This is the lowest plate of a robot that balances on a basketball. It carries three wheel drives, the posts of the upper decks and a board tray. Datum: the robot's vertical axis, y to the rear.

- Drives at 90°, 210° and 330°: each has four M4 screws, 68 mm out and 25 mm to either side, and 79 mm out and 13 mm to either side, with 12 mm washers below.
- Deck posts at 30°, 150° and 270°: M3, 71.5 mm out, 19.5 mm to either side.
- Tray posts: M3 at (±49, −8) and (±30, 44).
- Ball: 238.5 mm diameter, its top about 4 mm below the plate's underside plane.
- Wheel hubs turn 93 mm from the axis.
- A jammed drive twists the plate with 1.73 N m about a radial line.
- Indoor use; 50 a year.

Everything that meets this plate does so on two flat faces, so it is a 4 mm acrylic disc with all its holes laser-cut in one set-up.

At 176 mm across, it ends 5 mm short of the turning hubs and still carries the outer washers fully, with 2 mm to spare. An 80 mm opening takes away the part nearest the ball. At the opening's edge the gap has grown from 4 mm to about 11 mm.

The ring that remains is 48 mm wide. At its weakest, a 4.5 mm drive hole and a 3.4 mm tray hole lie on one radial line, and the section modulus is 40.1 × 4² / 6 = 107 mm³. If one side carries the whole 1.73 N m, the stress is 16 MPa, which cast acrylic stands. A hard fall is another matter, and acrylic cracks rather than bends.

The clearance holes are 4.5 mm for M4 and 3.4 mm for M3.

The part in CadQuery (millimetres):

```python
"""Base deck."""

import cadquery as cq

M3_CLEAR = 3.4
M4_CLEAR = 4.5
DRIVES = {"rear": 90, "left": 210, "right": 330}  # azimuth of each shaft
DECK_T = 4
DECK_D = 176
BASE_HOLE = 80
PAIR_R, PAIR_GAP, PAIRS = 71.5, 39, (30, 150, 270)
MOUNT_SCREWS = ((68, -25), (68, 25), (79, -13), (79, 13))
TRAY_POSTS = ((-49, -8), (49, -8), (30, 44), (-30, 44))


def turned(x, y, way):
    turn = cq.Location((0, 0, 0), (0, 0, 1), way)
    return (turn * cq.Location((x, y, 0))).toTuple()[0]


PAIR_POINTS = [turned(PAIR_R, side * PAIR_GAP / 2, way) for way in PAIRS for side in (-1, 1)]
MOUNT_POINTS = [turned(x, y, way) for way in DRIVES.values() for x, y in MOUNT_SCREWS]

result = (
    cq.Workplane("XY")
    .circle(DECK_D / 2)
    .circle(BASE_HOLE / 2)
    .pushPoints(MOUNT_POINTS)
    .circle(M4_CLEAR / 2)
    .pushPoints([*PAIR_POINTS, *TRAY_POSTS])
    .circle(M3_CLEAR / 2)
    .extrude(DECK_T)
)
```
